- Covers the motor that swings a ball launcher's riser, and the opening in the case under it.
- Datum: riser axis, case top at z 0; y to the rear.
- Opening in the case: x ±58, y 40 to 70.
- Motor: x −50.5 to −4.5, y 38.5 to 70.5, up to z 26. Its encoder reaches x 36.5 and its cables x 52.
- The riser's collar has a 70 mm foot that stands 6 mm out of the case.
- Two M4 x 10 screws, heads 8 mm, at (±33, 81), reach nuts in the frame 4 mm below the case top. The case top falls 0.6° from the middle to each side.
- Load: a hand resting on it. Indoor dust.
- 3,000 a year.

The motor sets the height: 30 mm outside with a 2 mm wall leaves 2 mm above it. The outline is 132 mm wide, enough to overlap the opening and clear the cables. At the front it follows the collar's foot with a 0.5 mm gap.

It is an open box, so it moulds in ABS without slides, with 1° of draft and rounded top edges. Short screws can't reach the frame from a 30 mm high roof. Two wells therefore run down from the top to a 2 mm floor, 8.6 mm wide at the bottom for the heads, and the cavity forms them. They also carry the clamping force straight onto the case. Their feet reach 0.3 mm below the cover's rim, because the case top has fallen by that much there.

The model, in build123d:

```python
"""Sweep cover."""

import functools
import math
from build123d import *

DRAFT = 0.6
CLEAR = {2.2: 2.5, 2.5: 2.8, 2.9: 3.2, 3: 3.4, 3.5: 3.9, 4: 4.5, 5: 5.5, 6: 6.4}
RISER_Y = 110
COVER_SCREW = (33, 191)
RING_FOOT_D = 70
COVER_OUTLINE, COVER_H, COVER_WALL = [(66, 92), (66, 43), (22, 10)], 30, 2


def tan(angle):
    return math.tan(math.radians(angle))


def pin(d, start, end, draft=0.0):
    """A round solid along z, d across at start, that narrows toward end by its draft."""
    plane, length = Plane((0, 0, start), x_dir=(1, 0, 0), z_dir=(0, 0, math.copysign(1, end - start))), abs(end - start)
    return Solid.make_cone(d / 2, d / 2 - length * tan(draft), length, plane) if draft else Solid.make_cylinder(d / 2, length, plane)


def prism(face, start, end, draft=0.0):
    """A face of the XY plane, drawn from one height to another with draft."""
    solid = Solid.extrude(Pos(0, 0, start) * face, (0, 0, end - start))
    if draft:
        sides = solid.faces().filter_by(lambda f: abs(f.normal_at().Z) < 0.01)
        solid = solid.draft(sides, Plane((0, 0, start), z_dir=(0, 0, math.copysign(1, end - start))), draft)
    return solid


def cut(*solids):
    add(solids, mode=Mode.SUBTRACT)


COVER_WELLS = [(side * COVER_SCREW[0], COVER_SCREW[1] - RISER_Y) for side in (-1, 1)]
WELL_FOOT = -(COVER_SCREW[0] - 6) * tan(DRAFT)


@functools.cache
def cover_body(inset):
    with BuildSketch() as plan:
        Polygon(*COVER_OUTLINE[::-1], *((-x, y) for x, y in COVER_OUTLINE), align=None)
        Circle(RING_FOOT_D / 2 + 0.5, mode=Mode.SUBTRACT)
        fillet(plan.vertices().group_by(Axis.Y)[0], 4.5)
        fillet(plan.vertices().filter_by(lambda v: abs(v.X) > COVER_OUTLINE[0][0] - 1), 7)
        if inset:
            offset(amount=-inset)
    with BuildPart() as cover:
        add(prism(plan.face(), 0, COVER_H - inset, 1))
        fillet(cover.faces().sort_by(Axis.Z)[-1].edges(), 3 - inset)
    return cover.solid()


def cover_wells():
    return [Pos(*p) * pin(8.6, WELL_FOOT + COVER_WALL, COVER_H + 1, -DRAFT) for p in COVER_WELLS]


with BuildPart() as cover:
    add(cover_body(0))
    cut(cover_body(COVER_WALL))
    with Locations(COVER_WELLS):
        add(pin(12.6, COVER_H - 1, WELL_FOOT, DRAFT))
        cut(pin(CLEAR[4], -1, 5))
    cut(*cover_wells())

result = cover.part
```
